In a prosthetic knee's hydraulic damper, a small solenoid opens an oil way so that the shin can swing. Design its moving valve member, 1000 a year.

Heights are along the valve's axis, from the ports' centre.

- A brass sleeve with a 4 mm bore runs from -5 to +8. Four 1.6 mm ports enter it at 0. Below it lies the oil gallery.
- The solenoid's plunger rests on the sleeve at +8 when shut. It has a 3.8 mm recess up to +14, with a 2.2 mm bore above, and carries a 1 mm cross pin at +11.
- The plunger lifts 2.5 mm, which must open the ports fully. Shut, they must be covered.

The pull is only 1.4 N, and 0.85 N when warm on a low cell, against 0.5 N of spring at the start. The ports see up to 150 bar. The plunger runs in oil, which must get out of its way. It cycles at every step.

With 0.35 N at worst left over the spring to move it, the spool must not bind or pump oil. It is turned from stainless steel 420 and ground to 3.97 mm, which leaves 0.03 mm of play in the sleeve.

The land runs from -1.6 to +5.5. Shut, it reaches 0.8 mm below the ports' lower edge. Lifted by 2.5 mm, its end stands at +0.9, just clear of the upper edge at +0.8.

No lift may be lost, yet the plunger must not steer the spool. The cross hole is 1.3 mm for the 1 mm pin, and is set so that the pin already lies at its top. The 3.4 mm neck has 0.2 mm of room on each side in the plunger, so only the sleeve guides the spool.

A 2.2 mm bore runs right through, and a 1.5 mm cross hole at +6.9 opens it under the plunger. Oil at both ends of the plunger can thus flow to the gallery.

The part in build123d (millimetres):

```python
"""Swing spool, drawn with the ports' centre at z = 43. Its bore and the vent in its neck join both ends of the plunger to the gallery. It hangs loosely on the plunger's pin, so only the sleeve guides it."""

import math
from collections import namedtuple
from build123d import *

SPOOL_D = 4
SPOOL_FIT = 0.03
SPOOL_END = 41.4
SPOOL_LAND = 48.5
SPOOL_TOP = 56
SPOOL_NECK = 3.4
SPOOL_BORE = 2.2
SPOOL_VENT = 1.5
SPOOL_VENT_Z = 49.9
SPOOL_PIN = 1
SPOOL_PIN_Z = 54
SPOOL_FLOAT = 0.15
Arc = namedtuple("Arc", "u v radius")  # in an outline: an arc to this point, turning left if the radius is positive
Bore = namedtuple("Bore", "kind at along d depth through sink pitch", defaults=(False, 0, None))  # kind: drill, flat, ream, bore, tap, thread (in a bore) or chamfer
UP = (0, 0, 1)
OUTWARD = (0, -1, 0)


def outline(points, chamfers=False):
    """A face from its corners. A third number rounds that corner, or chamfers it."""
    corners, stops = [Vector(p[0], p[1]) for p in points], []
    for k, (p, here) in enumerate(zip(points, corners)):
        if isinstance(p, Arc) or len(p) == 2:
            stops.append((here, p.radius if isinstance(p, Arc) else 0))
            continue
        a, b = (corners[k - 1] - here).normalized(), (corners[(k + 1) % len(points)] - here).normalized()
        back = p[2] if chamfers else p[2] / math.tan(math.radians(a.get_angle(b)) / 2)
        stops += [(here + a * back, 0), (here + b * back, 0 if chamfers else math.copysign(p[2], b.cross(a).Z))]
    edges, last = [], stops[-1][0]
    for end, radius in stops:
        if (chord := end - last).length < 1e-4:
            continue
        sag = radius and radius - math.copysign(math.sqrt(max(radius ** 2 - chord.length ** 2 / 4, 0)), radius)
        edges.append(Edge.make_three_point_arc(last, (last + end) / 2 + chord.normalized().cross(Vector(UP)) * sag, end) if radius else Edge.make_line(last, end))
        last = end
    face = Face(Wire(edges))
    return face if face.normal_at().Z > 0 else -face


def section(points):
    """The half section of a turned piece, from its corners (radius, z, chamfer)."""
    return Plane.XZ * outline(points, chamfers=True)


def pilot(hole, jig=False):
    """Diameter and depth of the drill that opens a hole."""
    if hole.kind == "tap":
        return round(hole.d - hole.pitch + 0.001, 2 if hole.d < 3 else 1), hole.depth + (0 if hole.through else 1.6 * hole.pitch)
    if hole.kind == "ream":
        return round(hole.d - 0.2, 1) if hole.d < 13 else hole.d - 0.5, hole.depth + (0 if hole.through or jig else 0.6)
    return hole.d, hole.depth


def bores(holes, jig=False):
    """The rooms of these holes, each with its lead-in or countersink and the point of its drill. A jig's drills are more pointed, and its reamers go to the bottom."""
    rooms = []
    for hole in holes:
        r, (d, depth) = hole.d / 2, pilot(hole, jig)
        mouth = [(0, 0), (hole.sink / 2, 0), (r, hole.sink / 2 - r)] if hole.sink else [(0, 0), (r, 0)]
        point = 0 if hole.through or hole.kind in ("flat", "bore", "thread") or d > 13 else d / 2 * math.tan(math.radians(31 if jig else 20))
        end = [(r, hole.depth)] + ([(d / 2, hole.depth), (d / 2, depth)] if depth + point > hole.depth else []) + [(0, depth + point)]
        rooms.append(Plane(hole.at, z_dir=hole.along) * Solid.revolve(section(mouth + end), 360, Axis.Z))
    return rooms


SPOOL = [(SPOOL_BORE / 2, SPOOL_END), (SPOOL_D / 2 - SPOOL_FIT / 2, SPOOL_END, 0.1), (SPOOL_D / 2 - SPOOL_FIT / 2, SPOOL_LAND), (SPOOL_NECK / 2, SPOOL_LAND + 0.3), (SPOOL_NECK / 2, SPOOL_TOP, 0.2), (SPOOL_BORE / 2, SPOOL_TOP)]
SPOOL_HOLES = [Bore("drill", (0, SPOOL_NECK / 2, z), OUTWARD, d, SPOOL_NECK, True) for d, z in ((SPOOL_VENT, SPOOL_VENT_Z), (SPOOL_PIN + 2 * SPOOL_FLOAT, SPOOL_PIN_Z - SPOOL_FLOAT))]

with BuildPart() as spool:
    revolve(section(SPOOL), Axis.Z)
    add(bores(SPOOL_HOLES), mode=Mode.SUBTRACT)

result = spool.part
```
